A current transformer that opens to go round a 16 mm conductor needs the fixed half of its magnetic core, which must not saturate at 120 A, 50 Hz and 70 °C, when its 3,000-turn coil drives 40 mA through 216 ohms. The movable half lands on it at z 0 with two pole faces, each 4 mm across the conductor and 13 mm along it, centred at x ±11 mm; calibration can remove 2.2 degrees of phase error in all. Below the joint, a saddle leaves room for the legs from x ±8.8 mm outward, a coil former 17.6 mm long sits between them with its axis at z -18.8 mm, and the body has seats at z -20.8 mm, guides 13.4 mm apart along the conductor and 26.7 mm of inside width. Plan for 150,000 a year.

The coil must make 0.04 × 216 = 8.6 V, and that sets the iron section. A U with 4 × 13 mm legs and yoke has 52 mm² throughout, so the flux density is 8.6 / (4.44 × 50 × 3000 × 52×10⁻⁶) = 0.25 T. Manganese-zinc power ferrite saturates near 0.41 T when hot. A 2 mm yoke would reach about 0.47 T, even allowing for the lower resistance of the coil's shorter turns.

The legs stand 18 mm apart, which leaves the coil former 0.2 mm at each end. The core is 26 mm wide and drops between the body's walls with about 0.3 mm a side.

Air in the joint costs accuracy, and the flux crosses it twice: 0.01 mm at each pole face takes 2 × 0.25 / (4π×10⁻⁷) × 0.00001 = 4 A of the 170 A peak, or 1.3 degrees. Even at a permeability of 5,000, the ferrite's own path of about 100 mm round both halves takes another 4 A. Together that is 2.7 degrees, more than the 2.2 that calibration can remove, so the faces must close well within 0.01 mm. The core is therefore pressed and fired with stock on the pole faces, which are then ground and lapped flat. That is not enough with power ferrite, which reaches 5,000 only near full current. At small currents it has about 2,300, and its share grows to 4 × 5000 / 2300 = 8.7 A in 170, or 2.9 degrees: the core misses the 2.2 however well its faces close. Both halves must be of a manganese-zinc grade that has a permeability of 5,000 at small flux too, and saturates no lower than 0.33 T at 70 °C. The corners of the yoke have 0.3 mm radii.

CAD program (OpenSCAD, mm):

```openscad
// Lower core. Here z 0 is the underside of the transformer's body; the joint, the brief's z 0, is at z 29.8.

$fn = 96;

CORE_GAP = 18;
CORE_LEG = 4;
CORE_D = 13;
CORE_FACE = 29.8;
COIL_Z = 11;
stock = 0;

high = CORE_FACE + stock - COIL_Z;
corner_r = 0.3;
eps = 0.01;

// Rectangle hanging down from y = 0, with its two lower corners rounded
module hanging_rect(width, height, r) {
    hull() {
        translate([-width / 2, -height + r])
            square([width, height - r]);
        for (side = [-1, 1])
            translate([side * (width / 2 - r), -height + r])
                circle(r);
    }
}

module section() {
    difference() {
        hanging_rect(CORE_GAP + 2 * CORE_LEG, high + CORE_LEG / 2, corner_r);
        translate([0, eps])
            hanging_rect(CORE_GAP, high - CORE_LEG / 2 + eps, corner_r);
    }
}

translate([0, 0, CORE_FACE + stock])
    rotate([90, 0, 0])
        linear_extrude(CORE_D, center = true)
            section();
```
